- Carries the controller board and a breadboard on top of a rover, where users plug in circuits by hand.
- Datum: front ends of two wooden runners, and the first runner's middle line; x backward, y toward the second runner.
- Runners: 20 mm wide, middle lines at y 0 and 125; one 3.5 mm screw in each at x 80.
- Controller board, 96 x 80 mm: 2.9 x 13 mm screws at x 10 and 98, y 3 and 75, each 4 mm in from the board's edges. It sits on 5 mm spacers and is 1.6 mm thick.
- Breadboard: self-adhesive, 82 x 55 mm, covering x 15 to 97 and y 137 to 193.
- Another shelf starts at x 113.
- Load: 30 N of finger pressure on the breadboard.
- One a year; kept dry.

Users will move boards about, so the tray should take a small screw anywhere and not conduct. Plywood does both. I rout a plain rectangle, 108 x 206 mm, from 9 mm sheet.

The thickness follows from the board's screws. Of their 13 mm, 6.6 mm is spacer and board, so 6.4 mm enters the wood and doesn't come out below. That matters at y 3, where the runner lies underneath. The four pilots are 2 mm.

The breadboard lies beyond the second runner. Pressing on its middle acts 30 mm past the runner's edge: 30 x 30 = 900 N mm, under 1 MPa in a section 108 mm wide. It needs no third runner.

Two countersunk screws hold the tray. One lies under the controller board's edge, so that board comes off before the tray does. Its rear edge stops 5 mm short of the next shelf.

The model, in OpenSCAD:

```openscad
/*
Tray, with its underside on z = 0.

Here x runs forward, against the brief's x: the runners' front ends are at x = -4, and the first runner's middle line is at y = -45.
*/

$fn = 96;

THIN_PLY = 9;
CLEAR = 3.8;  // for a 3.5 screw
PILOT = 2;    // for a 2.9 screw
BOARD_INSET = 4;
CONTROL_BOARD = [96, 80];
RUNNER_YS = [-45, 80];
TRAY = [[-112, -4], [-56, 150]];
TRAY_SCREW = -84;
CONTROL_AT = [-58, -6];
eps = 0.01;


// Holes through the ply at the spots.
module drill(d, spots) {
    for (p = spots)
        translate([p.x, p.y, -eps])
            cylinder(h = THIN_PLY + 2 * eps, d = d);
}

// Clearance holes for countersunk wood screws.
module countersink(screw, spots) {
    drill(CLEAR, spots);
    for (p = spots)
        translate([p.x, p.y, THIN_PLY - screw])
            cylinder(h = screw + eps, r1 = 0, r2 = screw + eps);
}

// The four mounting holes of a circuit board.
function corners(board, at = [0, 0]) =
    [for (i = [-1, 1], j = [-1, 1])
        at + [i * (board.x / 2 - BOARD_INSET), j * (board.y / 2 - BOARD_INSET)]];

module oblong(xs, ys) {
    translate([xs[0], ys[0]])
        square([xs[1] - xs[0], ys[1] - ys[0]]);
}


difference() {
    linear_extrude(THIN_PLY)
        oblong(TRAY[0], TRAY[1]);
    countersink(3.5, [for (y = RUNNER_YS) [TRAY_SCREW, y]]);
    drill(PILOT, corners(CONTROL_BOARD, CONTROL_AT));
}
```
